A hard 6.025 mm locating pin is pressed through an aluminium plate and pushed endways with 633 N, again and again; a small piece at each face must act as its collar, 1,000 a year. It lies in a slot 12.5 mm wide and 3 mm deep that is open at the plate's top edge and ends in a half round about the pin's centre, 12.7 mm below that edge. Nothing may stand proud of the face or the edge.

The piece is flat with one precise hole, so it is laser-cut from 3 mm 42CrMo4 sheet, ground to 2.9 mm, then drilled and reamed in a jig, tumbled and blackened.

Rolled sheet can come 0.1 or 0.2 mm over its 3 mm and would then stand proud of the face; ground to 2.9 mm, the key lies 0.1 mm below it. At 11.9 mm wide it has 0.3 mm to spare each side, so the slot doesn't fight the pin for position. The foot is a half round about the hole, as the slot is, and the top reaches 12.4 mm from the pin's centre, 0.3 mm short of the plate's edge, with sloped shoulders up to a 6 mm crown. The play at the sides lets the key tilt about 2.4° in its slot, which lifts a corner of the crown to 12.5 mm, still 0.2 mm below the edge. With its top level with the edge, that corner would stand 0.1 mm above it.

The 6 mm hole is a press fit on the pin. At the face where a push enters, it goes through the key to the slot's floor, over about 160 mm²: 633/160 = 4 MPa, which aluminium bears easily. How firmly the key grips the pin should be tested on a press.

The part in CadQuery (millimetres):

```python
"""Pin key. The origin is the pin's centre, and y runs up to the plate's top edge."""

import math
import cadquery as cq

EDGE = 0.3  # broken edge
PLATE_H = 63.5
PLATE_BELOW = 25.4  # from the axis of the piston rod that carries the plate, down to the plate's lower edge
PLATE_TOP = PLATE_H - PLATE_BELOW
PIN_Z = 25.4  # from the piston rod's axis up to the pin's centre
PIN_HOLE = 6
SLOT_DEPTH = 3
KEY_W = 11.9
KEY_T = SLOT_DEPTH - 0.1  # ground, to lie below the plate's face
KEY_H = PLATE_TOP - PIN_Z - 0.3  # the crown stays below the plate's edge when the key tilts in its slot
KEY_CROWN, KEY_SLOPE = 6, 60


def key_outline():
    """Straight corners of the key, from one end of its round foot to the other."""
    shoulder = KEY_H - (KEY_W - KEY_CROWN) / 2 * math.tan(math.radians(KEY_SLOPE))
    return [(-KEY_W / 2, 0), (-KEY_W / 2, shoulder), (-KEY_CROWN / 2, KEY_H), (KEY_CROWN / 2, KEY_H), (KEY_W / 2, shoulder), (KEY_W / 2, 0)]


corners = key_outline()
key = (
    cq.Workplane("XY")
    .polyline(corners)
    .threePointArc((0, -KEY_W / 2), corners[0])
    .close()
    .extrude(KEY_T)
    .faces(">Z")
    .workplane(origin=(0, 0, KEY_T))
    .cskHole(PIN_HOLE, PIN_HOLE + 2 * EDGE, 90)
)

result = key
```
